Two swinging arms on a lifting platform each turn on an upright pin. A flat plate above them holds the pins' upper ends, and this part holds up that flat plate.

Take the line through both pins as datum; they are 171 mm to each side of the middle. The part stands on the platform's front bar, an aluminium tube whose rear edge is 22.6 mm ahead of the line. A stretched rubber tube crosses 32 mm ahead of it, and must not be touched. The underside of the upper plate is 60 mm above the bar. More than 103 mm from the middle, levers on the arms sweep through, up to 43 mm above the bar.

With both arms folded back and loaded, each pin pulls the upper plate rearward with up to 640 N, acting 63 mm above the bar. Welding is fine at both edges. One per year.

There are 9.4 mm between the bar's rear edge and the rubber tube, so this is a flat plate on edge, 8 mm thick, welded to the bar below and to the upper plate above.

Both arms together pull 1,280 N at 63 mm, 81 N·m. The foot is 200 mm wide, which gives 38 MPa at the weld. That is low enough for 6061 softened by welding.

The foot stops 100 mm from the middle, clear of the levers. Above 45 mm the plate widens to 296 mm, so the levers pass under its ends with 2 mm to spare, and the upper plate is backed out to 148 mm from the middle.

Two 24 x 20 mm windows are cut 56 mm from the middle. Everything is one flat profile, so the laser makes it in one go.

The part in OpenSCAD (millimetres):

```openscad
// Back plate, drawn lying flat: x runs from the middle, y up from the bar,
// and z forward from the rear face, which stands 23 mm ahead of the pins' line.

$fn = 96;

SIDES = [-1, 1];
PLATE_T = 6;
BACK_T = 8;
BACK_W = 296;
NOTCH_X = 100;
NOTCH_H = 45;
WINDOW = [24, 20];
WINDOW_X = 56;
WINDOW_Z = 38;
WINDOW_R = 2;
HINGE_GAP = 54;
BACK_H = PLATE_T + HINGE_GAP;

module rounded_rectangle(size, r) {
    offset(r = r) offset(delta = -r) square(size, center = true);
}

module outline() {
    right = [[NOTCH_X, 0], [NOTCH_X, NOTCH_H], [BACK_W / 2, NOTCH_H], [BACK_W / 2, BACK_H]];
    left = [for (i = [len(right) - 1 : -1 : 0]) [-right[i][0], right[i][1]]];
    polygon(concat(right, left));  // the cranks swing under its ends
}

module plate() {
    linear_extrude(height = BACK_T)
        difference() {
            outline();
            for (side = SIDES)
                translate([side * WINDOW_X, WINDOW_Z])
                    rounded_rectangle(WINDOW, WINDOW_R);
        }
}

plate();
```
